A walking robot's thigh carries its own lift servo. The part wanted here holds that servo's two horns to the hip, and stops the thigh at the top of its travel.

Datum: the level lift axis, at the leg's middle.
- Horns 22 mm across, outer faces 48 mm apart, each with four M3 threads on a 14 mm circle and a centre screw to reach. One horn gives all the torque, 7.6 N m at stall.
- The hip's upright face is 33 mm from the axis. M3 threads lie 8 mm either side of the middle, 4 mm below the axis, and one on the middle, 10.5 mm above it.
- The servo is 40 mm wide across the leg, and its nose sweeps a 19 mm radius.
- At 62.5° above level, two thigh prongs come down flat, 9 mm above the axis and 9 to 18 mm toward the hip. They are 1.5 mm thick and lie 21.5 to 23 mm either side of the middle.

Quantity: six a year, indoor use.

All the torque enters through one arm, so it twists the base between that arm and the screws. A 24 × 4 mm base in 6061-T6 sees 7,600 / (0.299 × 24 × 4²) = 66 MPa shear, or 115 MPa equivalent, against a yield of 276. Folded 2.5 mm sheet would reach about 280 MPa, well over the 193 MPa yield of 5052-H32. So I mill it from bar, with 2.5 mm arms 48.1 mm apart.

Milling also gives the stop without an extra part. Two ledges, 3 mm thick, stand inside the arms with their tops 9 mm above the axis and 42 mm between them, clear of the 40 mm servo. At stall each takes about 240 N (7.6 N m at 16 mm, shared by two), roughly 32 MPa under the prong.

A 12 mm wide tab rises above the base to give the upper screw metal round its hole. The arms' holes, windows and round ends are cut while the block is still solid.

The model, in build123d:

```python
"""Lift yoke. Lies about the lift axis, with its base toward +x, the hip's side; the ledges inside its arms stop the thigh."""

from math import cos, radians, sin
from build123d import *

CLEAR = {2: 2.4, 3: 3.4}  # clearance holes, ISO 273 medium
YOKE_T = 2.5
MAST_X = 75
LIFT_X = 123
LIFT_Z = 166
SERVO_H = 33
LIFT_H = 40
HORN_D = 22
HORN_PROUD = 4
HORN_CIRCLE = 14
YOKE_W, YOKE_WINDOW_W, HORN_ACCESS = 24, 11, 6
YOKE_TAB_W, YOKE_TAB_END = 12, 5.5
YOKE_BASE, YOKE_R = 4, 5.5  # the lift yoke's base takes the servo's whole torque from one arm
LEDGE_FROM, LEDGE_SPAN, LEDGE_TOP, LEDGE_T = 15, 42, 9, 3  # the lift's stop, from its axis
YOKE_PLAY = 0.1  # over the horns
SWING_SPAN, LIFT_SPAN = [high + 2 * HORN_PROUD + YOKE_PLAY + 2 * YOKE_T for high in (SERVO_H, LIFT_H)]  # over the yokes' arms
TUBE_L = 30
CROSS_Z = 162
CROSS_BOLT_Y = 8
MAST_BOLT_Z = 176.5
UP = (Align.CENTER, Align.CENTER, Align.MIN)
SIDES = (1, -1)
HORN_HOLES = [(HORN_CIRCLE / 2 * cos(radians(a)), HORN_CIRCLE / 2 * sin(radians(a))) for a in (45, 135, 225, 315)]
LIFT_REACH = LIFT_X - MAST_X - TUBE_L / 2


def yoke_window(reach):
    start, end = HORN_D / 2, reach - 4 * YOKE_T
    with BuildSketch() as window:
        with Locations(((start + end) / 2, 0)):
            RectangleRounded(end - start, YOKE_WINDOW_W, 1.5)
    return window.sketch


def yoke_arm(reach):
    """One arm of a yoke about the horn's axis, as far as the back of the base."""
    window = yoke_window(reach)
    with BuildSketch() as arm:
        Circle(YOKE_W / 2)
        Rectangle(reach, YOKE_W, align=(Align.MIN, Align.CENTER))
        Circle(HORN_ACCESS / 2, mode=Mode.SUBTRACT)
        with Locations(*HORN_HOLES):
            Circle(CLEAR[3] / 2, mode=Mode.SUBTRACT)
        add(window, mode=Mode.SUBTRACT)
    return arm.sketch


def yoke_holes(axis_z):
    """The holes of a yoke's base: across the leg, and up from the base's middle."""
    with BuildSketch() as holes:
        with Locations((0, MAST_BOLT_Z - axis_z), *[(s * CROSS_BOLT_Y, CROSS_Z - axis_z) for s in SIDES]):
            Circle(CLEAR[3] / 2)
    return holes.sketch


YOKE_FLOOR, YOKE_GAP, YOKE_TAB_TOP = LIFT_REACH - YOKE_BASE, LIFT_SPAN - 2 * YOKE_T, MAST_BOLT_Z - LIFT_Z + YOKE_TAB_END


def yoke_plan(end, width, r, start=-YOKE_W):
    """An outline of the lift yoke from above, or of a room in it, that reaches from its open side to end."""
    with BuildSketch() as plan:
        with Locations((start, 0)):
            RectangleRounded(end - start, width, r, align=(Align.MIN, Align.CENTER))
    return plan.sketch


outline, room = yoke_plan(LIFT_REACH, LIFT_SPAN, 2 * YOKE_T), yoke_plan(YOKE_FLOOR, YOKE_GAP, YOKE_R)
ledges = room - yoke_plan(LEDGE_FROM, YOKE_GAP, YOKE_R) - yoke_plan(YOKE_FLOOR, LEDGE_SPAN, YOKE_R)
arm, holes = yoke_arm(LIFT_REACH), yoke_holes(LIFT_Z)
with BuildPart() as yoke:
    extrude(outline, amount=YOKE_W / 2, both=True)
    extrude(room, amount=YOKE_W / 2, both=True, mode=Mode.SUBTRACT)
    extrude(Plane.XZ * arm, amount=LIFT_SPAN, both=True, mode=Mode.INTERSECT)
    extrude(Pos(0, 0, LEDGE_TOP) * ledges, amount=LEDGE_T, dir=(0, 0, -1))
    with Locations((YOKE_FLOOR + YOKE_BASE / 2, 0, 0)):
        Box(YOKE_BASE, YOKE_TAB_W, YOKE_TAB_TOP, align=UP)
    extrude(Plane.YZ.offset(LIFT_REACH) * holes, amount=-YOKE_BASE, mode=Mode.SUBTRACT)

result = yoke.part
```
